Design the end fitting that ties a landing-gear stay to a cross beam. Its datum is the centre of the beam's open end, with x pointing out of the beam. The beam is a square tube, 25 mm outside with a 1 mm wall. An upright M4 bolt already passes through it 13 mm inside the end, and the next obstruction is 49 mm inside. The stay is a round tube, 20 mm outside, that rises outward at 20° to x; its end lies 16 mm from the datum along that line. A hard landing pulls on the stay with about 2 kN. The joint with the stay is permanent, but beam and fitting must come apart with that one bolt. Outdoor use, 400 pieces a year.

Square hole, round tube and a 20° angle between them make an awkward shape to machine, but sintered PA12 prints it whole.

A plug 22.7 mm square fits the beam's 23 mm inside and reaches 26 mm in, with a 1 mm chamfer to lead it. It carries the stay's upward pull. The existing bolt passes through a 4.5 mm hole and takes the rest: 2,000 × cos 20° / (4 × 22.7) = 21 MPa on the nylon. Behind the hole 10.7 mm of plug remain against tearing out.

A 25 mm square shoulder stops against the beam's end. From it a round neck, 24.6 mm across, rises at 20° to 40 mm from the datum. Its 20.2 mm bore is 24 mm deep. Glue on that length sees 2,000 / (π × 20 × 24) = 1.3 MPa.

CAD program (CadQuery, mm):

```python
"""Stay foot. Plugs into a beam's end and takes the stay."""

import math
import cadquery as cq

LEG_D = 20
LEG_SEAT = LEG_D + 0.2
CLEAR = {2.5: 2.9, 3: 3.4, 4: 4.5, 6: 6.1}
SPLAY = 20
BRANCH_D = 25
SIN, COS = math.sin(math.radians(SPLAY)), math.cos(math.radians(SPLAY))
CAGE_X = 113
BEAM = 25
BEAM_WALL = 1
BEAM_BOLT_X = 100
FOOT_PLUG, FOOT_L, FOOT_FLOOR = 26, 40, 16

plug, way = BEAM - 2 * BEAM_WALL - 0.3, (COS, 0, SIN)
mouth = cq.Workplane(cq.Plane(origin=(FOOT_L * COS, 0, FOOT_L * SIN), xDir=(0, 1, 0), normal=way))
bolt = cq.Workplane("XY", origin=(BEAM_BOLT_X - CAGE_X, 0, BEAM / 2))

branch = (
    mouth.circle((BRANCH_D - 0.4) / 2)
    .extrude(-(FOOT_L - 3))
    .cut(cq.Workplane("YZ", origin=(1, 0, 0)).rect(2 * BEAM, 2 * BEAM).extrude(-BEAM))
)
collar = cq.Workplane("YZ").rect(BEAM, BEAM).extrude(8)
stub = cq.Workplane("YZ").rect(plug, plug).extrude(-FOOT_PLUG).faces("<X").edges().chamfer(1)

foot = (
    collar.union(branch)
    .union(stub)
    .copyWorkplane(mouth)
    .cskHole(LEG_SEAT, LEG_SEAT + 1, 90, depth=FOOT_L - FOOT_FLOOR)
    .copyWorkplane(bolt)
    .hole(CLEAR[4], BEAM)
)

result = foot
```
